- Lower half of a toy's gearbox. It also carries the swivelling wheel cage.
- Datum: the cage's axis, at the tray's seat on the body; y rearward.
- Cage: acetal sleeve, 6 mm at its top and slightly tapered, up to z = 2.6. A thrust washer bears at z = −6.6. The output gear's underside is at z = 2.8.
- Gear pins, 2 × 16 mm: at (−10.5, 0) with its foot at z = −1.6, and at (−20.5, 0) with its foot at z = 1.1.
- Crank journal: 8 mm, at (20, 0), through the floor.
- Gears: 16.7 mm across on the cage's axis and 25.3 mm on the crank's, both from z = 2.8 up; on the pin at x = −10.5, a 6.3 mm pinion from z = 2.6 up and a 15.7 mm wheel from z = 6.3 up; on the pin at x = −20.5, a 6.3 mm pinion from z = 6 up and a 15 mm crown wheel from z = 9.2 up.
- Motor: 20.1 × 15.1 mm can, 25 mm long, lying along y. Axis x = −20.5, z = 13.1; front at y = 12. The lid meets the tray at that height.
- Lid screws, 2.2 mm: (−26.6, −9.6) and (6.5, −9.6), where 4.6 mm sockets in the lid take the tray's bosses from z = 16.2 to 17.2; (−20.5, 45) at z = 13.1.
- Body posts for 2.2 mm screws: (−19, −9.5) and (6.5, 10) at z = 0; (−25.5, 45) at z = 4.
- A slider runs 0.2 mm below the seat. It has slots along x, 9.8 mm wide round the cage's axis and 5.4 mm wide round the pin at x = −10.5.
- The body's deck lies under the slider, from z = −6.2 to −4.5. It has a 9.4 mm hole on the cage's axis.
- Stall torque 51 mN m at the output gear. Greased; lint outside.
- 60,000 a year.

One moulding places both gear pins, the crank and the cage, so the gears' centre distances do not depend on assembly. PA6 is tough and runs well against the acetal sleeve. Walls are 1.5 mm.

The cage bearing is a tube through the floor, 9.1 mm long, which steadies the cage against sideways pushes. Its bore tapers with the sleeve and keeps 0.15 mm of play. The lower end meets the thrust washer. The upper end stops 0.3 mm under the output gear, so the cage hangs there when the toy is lifted.

Gear pins press into 1.98 mm bores. The nearer pin sits low, so a boss under the floor keeps about 4 mm of grip.

The motor lies in its own trough, 20.4 mm wide at the parting, with half-round seats for its end bearings. Splitting the case at the motor's axis lets the motor drop in from above. A shelf behind it takes one body screw and one lid screw.

The model, in FreeCAD:

```python
"""Gearbox tray. Heights are from the ground under the toy, and y from the body's middle: the brief's datum is at (0, -17, 34.2) here."""

import math
import FreeCAD as App
import Part
from FreeCAD import Vector

DRAFT = 0.75
THIN = 1.5
PILOT = 1.85
CLEAR = 2.5
BOSS = 4.4
PIN_TIGHT = 1.98
POST_TOP = 34.2  # the tray's seat on the body
MODULE = 0.5
Z_PINION = 10
Z_MIDDLE = 30
Z_OUTPUT = 32
Z_CRANK = 48
DRIVE_Y = -17
CAGE_AT = (0, DRIVE_Y)
MIDDLE_AT = (-MODULE * (Z_OUTPUT + Z_PINION) / 2, DRIVE_Y)
CROWN_AT = (MIDDLE_AT[0] - MODULE * (Z_MIDDLE + Z_PINION) / 2, DRIVE_Y)
CRANK_AT = (MODULE * (Z_OUTPUT + Z_CRANK) / 2, DRIVE_Y)
CASE_FLOOR = POST_TOP + THIN
LEVEL_1 = 37
LEVEL_2 = 40.5
MOTOR_Z = 47.3
MOTOR_FRONT = DRIVE_Y + 12
LID_UNDER = 50.4
CASE_HALF_W = 15
CASE_LEFT = -32.2
PIN_FOOT = 35.3
MIDDLE_FOOT = 32.6  # the middle gear's pin stands in a boss under the tray
CASE_MOUNTS = [(-19, -26.5), (6.5, -7)]
MOTOR_MOUNT, LID_SCREWS, LID_EAR = (-25.5, 28), [(-26.6, -26.6), (6.5, -26.6)], (CROWN_AT[0], 28)
SLEEVE_D, BEARING_D, THRUST_T = 6, 9.2, 1.6
CAGE_TOP = 26
CRANK_JOURNAL = 8


def tan(angle):
    return math.tan(math.radians(angle))


def peg(at, z0, z1, d, draft=DRAFT):
    """A drafted cylinder from z0 to its far end z1, where it is d across."""
    length, base, axis = abs(z1 - z0), Vector(*at, z0), Vector(0, 0, math.copysign(1, z1 - z0))
    if draft:
        return Part.makeCone(d / 2 + length * tan(draft), d / 2, length, base, axis)
    return Part.makeCylinder(d / 2, length, base, axis)


def bore(at, z0, z1, d, lead=0.3):
    """A plain hole from its mouth at z0, with a lead-in."""
    return [peg(at, z0, z1, d, 0), peg(at, z0, z0 + math.copysign(lead, z1 - z0), d, 40)]


def pilot(at, z0, z1):
    """The drafted hole for a tapping screw, from its mouth at z0, with a lead-in."""
    return [peg(at, z0, z1, PILOT - 2 * abs(z1 - z0) * tan(0.6), 0.6), peg(at, z0, z0 + math.copysign(0.3, z1 - z0), PILOT - 0.1, 40)]


def slab(x0, x1, y0, y1, z0, z1, draft=DRAFT):
    """A block of that outline at z0, which narrows toward z1."""
    outlines = []
    for z, i in ((z0, 0), (z1, abs(z1 - z0) * tan(draft))):
        corners = [Vector(x0 + i, y0 + i, z), Vector(x1 - i, y0 + i, z), Vector(x1 - i, y1 - i, z), Vector(x0 + i, y1 - i, z)]
        outlines.append(Part.makePolygon(corners + corners[:1]))
    return Part.makeLoft(outlines, True, True)


MOTOR_PAD = MOTOR_Z - 7.6 - THIN  # underside of the motor's trough
MOTOR_REAR = MOTOR_FRONT + 25
SLEEVE_TOP = LEVEL_1 - 0.2


def gear_room(z, wall):
    """The gear compartment from the parting to z, less a wall. It is round about the crank gear."""
    plans = []
    for height, inset in ((MOTOR_Z, wall), (z, wall + abs(z - MOTOR_Z) * tan(DRAFT))):
        left, front, rear = CASE_LEFT + inset, DRIVE_Y - CASE_HALF_W + inset, DRIVE_Y + CASE_HALF_W - inset
        step_x, step_y = MIDDLE_AT[0] + 0.5 + inset, MOTOR_FRONT - 0.1 - inset
        r = 4 - inset
        mid = r * (1 - math.sqrt(0.5))
        start = Vector(CRANK_AT[0], rear, height)
        corner_0, corner_1 = Vector(left, front + r, height), Vector(left + r, front, height)
        end = Vector(CRANK_AT[0], front, height)
        sides = Part.makePolygon([start, Vector(step_x, rear, height), Vector(step_x, step_y, height), Vector(left, step_y, height), corner_0])
        corner = Part.Arc(corner_0, Vector(left + mid, front + mid, height), corner_1).toShape()
        side = Part.LineSegment(corner_1, end).toShape()
        nose = Part.Arc(end, Vector(CRANK_AT[0] + CASE_HALF_W - inset, DRIVE_Y, height), start).toShape()
        plans.append(Part.Wire(sides.Edges + [corner, side, nose]))
    return Part.makeLoft(plans, True, True)


def trough(z, inset):
    """The motor's trough from the parting to z."""
    return slab(CASE_LEFT + inset, 2 * CROWN_AT[0] - CASE_LEFT - inset, MOTOR_FRONT - 0.1 - THIN + inset, MOTOR_REAR + 0.2 + THIN - inset, MOTOR_Z, z, draft=0.5)


def bearing_seat(y):
    """Room for the motor's bearing at that end of its can."""
    return Part.makeCylinder(DC_MOTOR_BOSS / 2 + 0.05, 4, Vector(CROWN_AT[0], y - 2, MOTOR_Z), Vector(0, 1, 0))


def gearbox_half(gear_z, motor_z):
    """Both compartments, with notches for the motor's bearings and tags."""
    wall = math.copysign(THIN, gear_z - MOTOR_Z)
    half = gear_room(gear_z, 0).fuse(trough(motor_z, 0))
    half = half.cut([gear_room(gear_z - wall, THIN), trough(motor_z - wall, THIN)])
    half = half.cut([bearing_seat(MOTOR_FRONT), bearing_seat(MOTOR_REAR)])
    for x in (CROWN_AT[0] - MOTOR_TAG_X, CROWN_AT[0] + MOTOR_TAG_X):
        half = half.cut(slab(x - 1, x + 1, MOTOR_REAR - 1, MOTOR_REAR + 3, MOTOR_Z, MOTOR_Z + wall))
    return half


DC_MOTOR_D = 20.1  # can diameter
DC_MOTOR_BOSS = 6.1  # boss round the shaft, diameter
MOTOR_TAG_X = DC_MOTOR_D * 0.33

boss_top = LID_UNDER + 1
tray = gearbox_half(POST_TOP, MOTOR_PAD)

# shelf behind the motor
shelf = Part.makeBox(LID_EAR[0] + 3 - CASE_LEFT - 0.2, LID_EAR[1] + 3 - MOTOR_REAR - 1, THIN, Vector(CASE_LEFT + 0.2, MOTOR_REAR + 1, MOTOR_PAD))
shelf = shelf.makeFillet(1, [e for e in shelf.Edges if e.BoundBox.ZLength > THIN / 2])
tray = tray.fuse(shelf)
tray = tray.fuse(slab(CASE_LEFT + 0.4, LID_EAR[0] + 3, MOTOR_REAR + 1, MOTOR_REAR + THIN + 0.4, MOTOR_PAD + THIN, MOTOR_Z - 3.3))

tray = tray.fuse(peg(CAGE_AT, POST_TOP, CAGE_TOP + THRUST_T, BEARING_D - 0.1, 0.5))  # bearing of the cage
tray = tray.fuse(peg(CAGE_AT, CASE_FLOOR, SLEEVE_TOP - 0.1, BEARING_D, 0))  # the lifted toy's cage hangs on this, by the output gear and its clip
tray = tray.cut(peg(CAGE_AT, CAGE_TOP + THRUST_T, SLEEVE_TOP - 0.1, SLEEVE_D + 0.15, 0.5))
tray = tray.cut(bore(CAGE_AT, CAGE_TOP + THRUST_T, CAGE_TOP + THRUST_T + 0.3, SLEEVE_D + 0.3))
tray = tray.cut(bore(CRANK_AT, CASE_FLOOR, POST_TOP, CRANK_JOURNAL + 0.2))
tray = tray.fuse(peg(MIDDLE_AT, POST_TOP, MIDDLE_FOOT - 1, BOSS))

for at, foot, top in ((MIDDLE_AT, MIDDLE_FOOT, LEVEL_1 - 0.35), (CROWN_AT, PIN_FOOT, LEVEL_2 - 0.45)):
    tray = tray.fuse(peg(at, CASE_FLOOR, top, 4, 0.5))
    tray = tray.cut(bore(at, top, foot, PIN_TIGHT, 0.2))

for at, root, top in (*[(at, CASE_FLOOR, boss_top) for at in LID_SCREWS], (LID_EAR, MOTOR_PAD + THIN, MOTOR_Z)):
    tray = tray.fuse(peg(at, root, top, BOSS, 0.5))
    tray = tray.cut(pilot(at, top, top - 7))

for at in (*CASE_MOUNTS, MOTOR_MOUNT):
    tray = tray.cut(peg(at, POST_TOP, MOTOR_PAD + THIN if at == MOTOR_MOUNT else CASE_FLOOR, CLEAR, 0))

result = tray.removeSplitter()
Part.show(result)
```
